- What it does: rises as a screw turns and squeezes a wire against a fixed tongue.
- Datum: board face z = 0, screw axis x = y = 0, wires arriving from +y.
- Tongue: 2.5 wide, z 5.0–6.2, passes right through the cage. The cage's upper part rests on it when open.
- Screw: M2.5 x 0.45, tip on the tongue, so the cage carries the nut thread.
- Wire: clear opening 2.85 wide, z 2.2–5.0; the cage must close it fully, 2.8 mm of travel.
- Pocket: 4.35 wide and 4.1 long at the board, 0.2 less at the top, up to z 10.99. Above the tongue a 2.5 wide track runs back to y -2.9.
- Torque: 0.4 N·m, about 800 N of clamping.
- Cabinet air, -25 to +70 °C.
- Quantity: 180,000 a year.

At 800 N the floor is the critical place. Over its 2.85 mm span, 3.8 mm long and 0.6 thick, a spread load gives 800 x 2.85 / 12 / (3.8 x 0.6² / 6), about 830 MPa. A solid wire is worse, as it bears near mid-span, and the walls, 4 mm high and of the same strip, give at the corners. They take only 800 x 2.85² / 16 / (2.85 / 2 + 4 / 4), about 170 N·mm, off the 800 x 2.85 / 4 = 570 of a floor on free ends. That leaves 400 N·mm at mid-span, about 1750 MPa. Brass or soft steel would yield, and the pocket has no room for a thicker strip. So it is low-carbon steel, folded soft and then case-hardened, 0.2 mm deep on each face to about 550 HV. The two hard skins alone then carry the solid wire's load at 400 / (3.8 x 0.2 x 0.4), about 1320 MPa, against a strength of some 1800 MPa. The side walls carry 175 MPa of tension, plus part of that bending at the corners.

A progressive die suits 180,000 a year: four bends make the box, 4.05 mm wide outside.

One 0.6 mm leaf would hold barely more than one thread. The roof therefore has three leaves: the two ends of the strip overlap, and a tab of the lower one, 2.2 mm wide at the fold, is hemmed round the rear edge of the upper. That locks the lap against opening and makes the roof 1.84 mm thick, about four threads, tapped as one. The hem runs in the pocket's rear track. Open, the floor stays 1.6 mm above the board.

The part in build123d (millimetres):

```python
"""Cage. Folded strip. The screw in its roof draws its floor, and the wire on it, up against the tongue."""

from build123d import *

WIRE_W, WIRE_Z, TRAVEL = 2.85, 2.2, 2.8  # for the gauges A3 and B3 of IEC 60947-1
CAGE_T, CAGE_R, CAGE_L, HEM_W, LAP_GAP = 0.6, 0.3, 3.8, 2.2, 0.02
CONTACT_T = 1.2
TONGUE_Z = WIRE_Z + TRAVEL
TONGUE_TOP = TONGUE_Z + CONTACT_T
LEAVES = [TONGUE_TOP + CAGE_T / 2 + n * (CAGE_T + LAP_GAP) for n in range(3)]
CAGE_X = (WIRE_W + CAGE_T) / 2
FLOOR_Z = WIRE_Z - CAGE_T / 2
CAGE_FOLD = [(HEM_W / 2, LEAVES[0]), (-CAGE_X, LEAVES[0]), (-CAGE_X, FLOOR_Z), (CAGE_X, FLOOR_Z), (CAGE_X, LEAVES[1]), (-CAGE_L / 2, LEAVES[1])]
THREAD = 2.5
SCREW_L = 4.9
STANDING = (Align.CENTER, Align.CENTER, Align.MIN)

y = -CAGE_L / 2
with BuildPart() as cage:
    with BuildSketch(Plane.XZ):
        with BuildLine():
            FilletPolyline(*CAGE_FOLD, radius=CAGE_R + CAGE_T / 2)
        trace(line_width=CAGE_T)
    extrude(amount=CAGE_L / 2, both=True)
    with BuildSketch(Plane.YZ):  # the lowest leaf is hemmed round the second: it locks the lap and makes a third
        with BuildLine():
            CenterArc((y, LEAVES[1]), CAGE_T + LAP_GAP, 90, 180)
        trace(line_width=CAGE_T)
    extrude(amount=HEM_W / 2, both=True)
    with Locations((0, 0, LEAVES[2])):
        Box(CAGE_L, CAGE_L, CAGE_T)
    with Locations((0, 0, TONGUE_Z)):
        Cylinder(THREAD / 2, SCREW_L, align=STANDING, mode=Mode.SUBTRACT)

result = cage.part
```
